- Fills a window at the right front corner of a robot scrubber and holds a distance sensor behind it.
- Datum: centre of the window, 0.4 mm outside the shroud's outer face; u toward the nose, v up.
- Window: 68 × 36 mm with 5 mm corners, in a 3.6 mm ABS wall. Its rear edge is bevelled through the wall for the mould's slide, and lies about 2 mm further back at the outer face. The shroud's face leans 4.1° from upright.
- Sensor: a body 10 × 9 × 4 mm with a round eye 4.8 mm across and 1.5 mm high. It belongs at u = 11, v = 1, with the body's front 13 mm behind the datum, looking square out.
- View: free for at least 30° to every side of the eye's axis.
- Room behind: 24 mm.
- Splashes and light knocks.
- 1,500 a year.

Set 13 mm back, the eye would look into the back of a plain plate unless something opens the way, so the bezel is a funnel. From a small floor round the eye it widens to about 47 × 21 mm at the face. The tightest side, downward, leaves some 33°; toward the rear it opens much further.

The shape suits injection moulding in ABS, as the funnel's slopes are its own draft. A plate 2.6 mm thick fits the window with 0.1 mm all round. Its face leans 3.5°, so it stands about 0.2 mm proud of the shroud at the foot and 0.6 mm at the top. At the rear a straight edge would leave a gap of 0.6 mm at the plate's back and some 2 mm at its face, open to splashes. So that edge follows the window's bevel, 0.5 mm further out at the back and 2.1 mm at the face. Funnel walls and floor are 2 mm, and the corner where the funnel leaves the plate's back is rounded. A 5 mm hole takes the sensor's eye, and the body is bonded behind it. It ends 17 mm behind the face, inside the room.

Being ABS in an ABS shroud, the bezel is bonded in, which keeps screws off the visible face.

CAD program (CadQuery, mm):

```python
"""Right bezel."""

import math
import cadquery as cq

WIDTH, HEIGHT, TILT = 68, 36, 3.5
MOUTH = [(-29, -13), (28, -6), (28, 4), (20, 12), (-8, 10)]
THROAT = [(2, -4), (20, -3), (20, 3), (17, 6), (4, 6)]
BEZEL_DEPTH, BEZEL_WALL = 11, 2.6
BEVEL_FOOT, BEVEL_WAY = 3.9, (0.528, 0, 0.85)  # the window's rear bevel: its foot's depth under the bezel's face, and its way outward on the left side

FACE = cq.Plane(origin=(0, 0, 0), xDir=(1, 0, 0), normal=(0, math.tan(math.radians(TILT)), 1))


def mirrored(points):
    return [(-u, v) for u, v in points[::-1]]


def funnel_section(points, z, t):
    """A funnel outline at height z, moved outward by t, its corners rounded by 1 + t."""
    corners = [cq.Vector(u, v, 0) for u, v in points]
    sides = [(b - a).normalized() for a, b in zip(corners, corners[1:] + corners[:1])]
    outward = [cq.Vector(side.y, -side.x, 0) for side in sides]
    arcs = []
    for k, corner in enumerate(corners):
        a, b = outward[k - 1], outward[k]
        centre = corner - (a + b) * (1 / (1 + a.dot(b)))
        arcs.append([centre + way * (1 + t) for way in (a, (a + b).normalized(), b)])
    edges = []
    for arc, after in zip(arcs, arcs[1:] + arcs[:1]):
        edges.append(cq.Edge.makeThreePointArc(*arc))
        edges.append(cq.Edge.makeLine(arc[-1], after[0]))
    face = cq.Face.makeFromWires(cq.Wire.assembleEdges(edges))
    return face.moved(cq.Location(cq.Vector(0, 0, z))).outerWire()


def bezel_funnel(t):
    sections = [
        funnel_section(mirrored(MOUTH), 4, t),
        funnel_section(mirrored(THROAT), -BEZEL_DEPTH - t, t),
    ]
    return cq.Workplane(obj=cq.Solid.makeLoft(sections, True))


def make_left_bezel():
    plate = (
        cq.Workplane("XY", origin=(0, 0, -20))
        .rect(WIDTH - 0.2, HEIGHT - 0.2)
        .extrude(40)
        .edges("|Z")
        .fillet(4.9)
    )

    # the rear edge follows the window's bevel, 0.1 clear of it
    foot = cq.Workplane(FACE).workplane(offset=-BEVEL_FOOT).rect(WIDTH - 0.8, HEIGHT - 0.8).val()
    foot = foot.fillet2D(4.6, foot.Vertices())
    bevel = cq.Solid.extrudeLinear(foot, [], cq.Vector(*BEVEL_WAY) * 7)

    behind_wall = cq.Workplane(FACE).workplane(offset=-BEZEL_WALL).rect(100, 100).extrude(30)
    above_face = cq.Workplane(FACE).rect(100, 100).extrude(30)

    body = (
        plate.union(cq.Workplane(obj=bevel))
        .intersect(behind_wall)
        .union(bezel_funnel(2))
        .cut(above_face)
    )

    # round the funnel's root on the back of the plate
    back = min((f for f in body.faces().vals() if f.innerWires()), key=lambda f: f.Center().z)
    body = body.newObject(back.innerWires()[0].Edges()).fillet(BEZEL_WALL / 2)

    # the middle of the funnel's throat
    us, vs = zip(*mirrored(THROAT))
    eye = (min(us) + max(us)) / 2, (min(vs) + max(vs)) / 2
    eye_hole = cq.Workplane("XY", origin=(*eye, -BEZEL_DEPTH - 3)).circle(2.5).extrude(3.5)

    return body.cut(bezel_funnel(0)).cut(eye_hole)


result = make_left_bezel().mirror("YZ")
```
